Inside a planting rotor, a fixed cam plate opens the jaws that pass it, and this piece holds the plate square and unable to turn on a standing shaft of 25.4 mm. The cam is 6 mm thick, of hardened wear steel, with its bore cut to suit; from its middle plane, planting beaks sweep to within 23 mm of the shaft's axis beyond 72 mm on one side and 99 mm on the other. If a stone jams a jaw, the rotor's peak of 170 N m can land on one cam, in a space that soil and water reach. The yearly requirement is 80 pieces.

A 6 mm plate alone would rock on the shaft, so it needs a longer seat and a positive lock. I turn a sleeve from S235, which welds to the preheated wear steel: 40 mm outside, 27 mm long, bored 25.5 mm to slide along the bar.

The sleeve passes through the cam. It stands 2 mm proud of one face and 19 mm beyond the other, so there is an edge to weld on both sides. It stays far inside the space between the beaks.

A 6 mm cross hole, 14 mm from the cam's middle, takes a spring pin through sleeve and shaft. At 170 N m each shear plane carries 170 / 0.0254 = 6.7 kN, and a heavy-duty slotted pin of this size bears about 13 kN a plane. The hole's edge is 8 mm from the cam's face, clear of the weld.

The 7 mm wall supports the pin and takes the weld's heat. Cam and sleeve are zinc plated together, and within four hours go into an oven at about 200 °C overnight: plating leaves hydrogen in the hardened cam, which could otherwise crack beside the weld.

CAD program (FreeCAD, mm):

```python
"""Cam hub."""

import FreeCAD as App
import Part
from FreeCAD import Vector

ROTOR_BAR = 25.4


def spin(section):
    """Revolves (radius, z) corners about z; a third number chamfers that corner."""
    points = []
    for before, corner, after in zip(section[-1:] + section[:-1], section, section[1:] + section[:1]):
        at = Vector(corner[0], 0, corner[1])
        size = corner[2] if len(corner) > 2 else 0
        if size:
            back = (Vector(before[0], 0, before[1]) - at).normalize()
            on = (Vector(after[0], 0, after[1]) - at).normalize()
            points += [at + back * size, at + on * size]
        else:
            points.append(at)
    face = Part.Face(Part.makePolygon(points + points[:1]))
    return face.revolve(Vector(0, 0, 0), Vector(0, 0, 1), 360)


bore = ROTOR_BAR / 2 + 0.05
hub = spin([(bore, -5, 0.5), (20, -5, 0.5), (20, 22, 0.5), (bore, 22, 0.5)])
hub = hub.cut(Part.makeCylinder(6 / 2, 60, Vector(-30, 0, 14), Vector(1, 0, 0)))

result = hub.removeSplitter()
Part.show(result)
```
